This part is a landing leg of a 63 g toy quadcopter and closes a gear pod from below. Heights are from the floor; the rotor's axis lies 6 mm outboard of the motor's. The pod's rim is at 19 mm: a pear outline, 6.4 mm in radius about the rotor's axis and 4.7 mm about the motor's, with a 0.7 mm wall. Two 3 mm bosses with 1.1 mm holes end there, 0.7 mm inboard of the rotor's axis and 4 mm to each side. The motor, 7 mm across, is gripped in the pod and hangs down to 5.2 mm. Two 0.7 mm leads leave its lower end and must reach a channel under the arm, inboard, at 20 mm. The rotor shaft's 2.8 mm head can sink to 19.5 mm and needs backing when a propeller is pressed on. A 1 m fall onto one foot must not load the motor. 800,000 a year.

The fall settles the design: the load must pass from the foot to the pod without touching the motor. A tube does that. It is injection moulded in PP with walls of about 0.7 mm and ends in a 7 mm foot.

Three stepped ribs inside stop 0.3 mm below the motor and 0.15 mm beside it. They keep it from dropping or rocking but carry nothing in a landing while the pod's grip holds the motor.

At the top a flange covers the pod's pear outline. A spigot 1.8 mm high enters the pod's large end and takes side loads. Two screws hold it, through pads 1.2 mm thick. Two gussets carry the pod's flanks down to the tube, so the flange doesn't bend about the tube's edge.

The leads leave by an inboard slot 1.5 mm wide that starts at 3.7 mm, and rise in a duct 4 mm wide to the arm. Two more slots stand 25° to either side of outboard. All three open upward, so ribs on the core form them without slides. A small pad at 19.3 mm, 0.2 mm below the head's lowest place, backs the shaft if pressing on a propeller drives it further.

The model, in build123d:

```python
"""Motor tube. The landing leg, which closes a gear pod from below: tube with its foot, two gussets, three slots, and the duct for the motor's leads."""

import math
from build123d import *

WALL = 0.7  # of this tube and of the pod
LEAN = math.tan(math.radians(0.7))  # draft
PLAY = 0.1  # between mouldings that lie in each other
CLEAR_D = 1.6
BOSS_D = 3
SPOKE_Z = 21
MODULE = 0.3
PINION_TEETH = 13
WHEEL_TEETH = 27
CENTRES = MODULE * (PINION_TEETH + WHEEL_TEETH) / 2
ARM_Z = 20
POD_R = 6.4
POD_MOTOR_R = 4.7
POD_Z = 19
MOTOR_D = 7
MOTOR_L = 20
MOTOR_Z = 25.2
MOTOR_END_PLAY = 0.3
POD_SCREW_X, POD_SCREW_Y, BEARING_Z = -0.7, 4, 21.2
BUSH_FLANGE_T = 0.4
WASHER_T = 0.3
END_PLAY = 0.4
SHAFT_HEAD_H = 0.6
WASHER_Z = BEARING_Z - BUSH_FLANGE_T - WASHER_T
SHAFT_Z = WASHER_Z - END_PLAY / 2 - SHAFT_HEAD_H
TUBE_Z, TUBE_TOP, FOOT_D, SLOT_W = 2.4, POD_Z - WALL, 7, 1.5
SLOTS = [(25, 6, 5.1), (-25, 6, 5.1), (180, 3.7, 6.2)]  # (angle, lower end, reach); the inboard one runs lower for the motor's leads
DUCT_Z, DUCT_REACH, DUCT_W = 13.9, 7.8, 4
GUSSET_TIP_X, GUSSET_DEPTH = 2.8, 3.7  # where a gusset runs out, and its depth at the tube's axis
SPIGOT_H, SCREW_PAD_T, MOTOR_SIDE_PLAY = 1.8, 1.2, 0.15
UP = (Align.CENTER, Align.CENTER, Align.MIN)


def rounded(width, length, radius, at=(0, 0)):
    def outline(grow):
        with BuildSketch() as sketch, Locations(at):
            if radius:
                RectangleRounded(width + 2 * grow, length + 2 * grow, radius + grow)
            else:
                Rectangle(width + 2 * grow, length + 2 * grow)
        return sketch.sketch

    return outline


def disc(diameter, at=(0, 0)):
    def outline(grow):
        with BuildSketch() as sketch, Locations(at):
            Circle(diameter / 2 + grow)
        return sketch.sketch

    return outline


def pear(big, small, reach):
    """Two circles and their tangents: the big one on the origin, the small one at x = reach."""

    def outline(grow):
        way = math.copysign(1, reach)
        c = (big - small) / reach
        s = math.sqrt(1 - c * c)
        a, b = big + grow, small + grow
        with BuildSketch() as sketch:
            with BuildLine():
                ThreePointArc((a * c, a * s), (-way * a, 0), (a * c, -a * s))
                Line((a * c, -a * s), (reach + b * c, -b * s))
                ThreePointArc((reach + b * c, -b * s), (reach + way * b, 0), (reach + b * c, b * s))
                Line((reach + b * c, b * s), (a * c, a * s))
            make_face()
        return sketch.sketch

    return outline


pod_outline = pear(POD_R, POD_MOTOR_R, -CENTRES)
tube_outline = disc(2 * POD_MOTOR_R, (-CENTRES, 0))
foot_outline = disc(FOOT_D, (-CENTRES, 0))
duct_outline = rounded(DUCT_REACH - 3, DUCT_W, 0, (-CENTRES - (DUCT_REACH + 3) / 2, 0))


def tiers(outline, *levels):
    """Sections of one outline at (height, offset), for a loft."""
    return [Pos(0, 0, z) * outline(grow) for z, grow in levels]


def drafted(outline, z0, z1, grow=0.0):
    """The ends of a wall that draws in from z0 toward z1."""
    return tiers(outline, (z0, grow), (z1, grow - LEAN * abs(z1 - z0)))


def notch_section(x, width, top, bottom=SPOKE_Z - 1):
    """A round-topped notch across x, open below."""
    with BuildSketch(Plane.YZ.offset(x)) as section:
        with BuildLine():
            side, centre, foot = width / 2, top - width / 2, width / 2 + LEAN * (top - bottom)
            Polyline((side, centre), (foot, bottom), (-foot, bottom), (-side, centre))
            ThreePointArc((-side, centre), (0, top), (side, centre))
        make_face()
    return section.sketch


def pod_screws():
    return [(POD_SCREW_X, side * POD_SCREW_Y) for side in (1, -1)]


def tube_slot(angle, end, reach):
    """A slot with a round lower end in the tube's wall, at an angle from outboard; it cuts the flange as far as reach from the tube's axis."""
    start = MOTOR_D / 2 - 0.3
    section = Pos(0, 0, 2 * end) * FLIP * notch_section(start, SLOT_W, end, 2 * end - ARM_Z)
    with BuildPart() as slot:
        extrude(section, amount=reach - start, dir=(1, 0, 0))
    return Pos(-CENTRES, 0) * Rot(0, 0, angle) * slot.part


def tube_gussets():
    """The pod's two flanks, carried down to the tube."""
    low = TUBE_TOP - GUSSET_DEPTH
    with BuildPart() as gussets:
        loft(drafted(pod_outline, POD_Z, low), ruled=True)
        loft(drafted(pod_outline, low, POD_Z, -WALL - 0.05), ruled=True, mode=Mode.SUBTRACT)
        with BuildSketch(Plane.XZ):
            Polygon((-CENTRES - 1, TUBE_TOP), (-CENTRES - 1, low), (-CENTRES, low), (GUSSET_TIP_X, TUBE_TOP), align=None)
        extrude(amount=POD_R, both=True, mode=Mode.INTERSECT)
    return gussets.part


def tube_spigot():
    """A lip that enters the pod's large end, and ends against the two screw bosses."""
    with BuildPart() as spigot:
        loft(tiers(disc(2 * POD_R), (POD_Z, -WALL - PLAY), (POD_Z + SPIGOT_H - 0.4, -WALL - PLAY - 0.02), (POD_Z + SPIGOT_H, -WALL - PLAY - 0.3)), ruled=True)
        loft(drafted(disc(2 * POD_R), POD_Z + SPIGOT_H, POD_Z, -2 * WALL - PLAY), ruled=True, mode=Mode.SUBTRACT)
        with Locations((POD_SCREW_X + BOSS_D / 2 + 1.5 * PLAY, 0, POD_Z)):
            Box(2 * POD_R, 2 * POD_R, SPIGOT_H, align=(Align.MAX, Align.CENTER, Align.MIN), mode=Mode.SUBTRACT)
    return spigot.part


FLIP = Rot(180, 0, 0)

foot, duct = foot_outline, duct_outline
draft = LEAN * (TUBE_TOP - TUBE_Z)
with BuildPart() as tube:
    loft(drafted(duct, ARM_Z, DUCT_Z), ruled=True)
    loft(tiers(pod_outline, (POD_Z, PLAY), (ARM_Z, PLAY + 0.05)), ruled=True, mode=Mode.SUBTRACT)
    loft(drafted(pod_outline, POD_Z, TUBE_TOP), ruled=True)
    loft(tiers(tube_outline, (TUBE_TOP, -0.05), (TUBE_Z + 0.4, -0.05 - draft), (TUBE_Z, -0.4 - draft)), ruled=True)
    loft(tiers(foot, (TUBE_Z, 0), (0.6, -0.05), (0, -0.6)), ruled=True)
    add(tube_gussets())
    add(tube_spigot())
    with BuildSketch(Plane.XY.offset(TUBE_TOP)):  # between the gussets the flange is thicker under the screws
        add(pod_outline(-WALL / 2))
        with Locations((POD_SCREW_X - 1, 0)):
            Rectangle(BOSS_D + 2.6, 2 * POD_R, mode=Mode.INTERSECT)
    extrude(amount=WALL - SCREW_PAD_T)
    loft(drafted(tube_outline, POD_Z, TUBE_Z + WALL, -WALL - 0.05), ruled=True, mode=Mode.SUBTRACT)
    loft(tiers(foot, (TUBE_Z + WALL, -WALL), (WALL + 0.3, -WALL - 0.05), (WALL, -WALL - 0.35)), ruled=True, mode=Mode.SUBTRACT)
    # three stepped ribs stand just clear of the motor's rear end: they keep it from dropping or rocking, and pass it no landing load
    step = MOTOR_Z - MOTOR_L - MOTOR_END_PLAY
    with Locations((-CENTRES, 0, step)), PolarLocations(MOTOR_D / 2 + MOTOR_SIDE_PLAY + 0.25, 3):
        Box(0.5, 1.2, 2.7, align=UP)
    with Locations((-CENTRES, 0, TUBE_Z + 0.3)), PolarLocations(MOTOR_D / 2, 3):
        Box(1.3, 1.2, step - TUBE_Z - 0.3, align=UP)
    add([tube_slot(*slot) for slot in SLOTS], mode=Mode.SUBTRACT)
    # a pad backs the shaft's head while a propeller is pushed on
    with Locations((0.9, 0, POD_Z)):
        Box(3.2, 3, SHAFT_Z - END_PLAY - POD_Z, align=UP)
    loft(drafted(duct, ARM_Z, DUCT_Z + WALL, -WALL), ruled=True, mode=Mode.SUBTRACT)
    with Locations(*[(x, y, POD_Z) for x, y in pod_screws()]):
        Hole(CLEAR_D / 2, SCREW_PAD_T)

result = tube.part
```
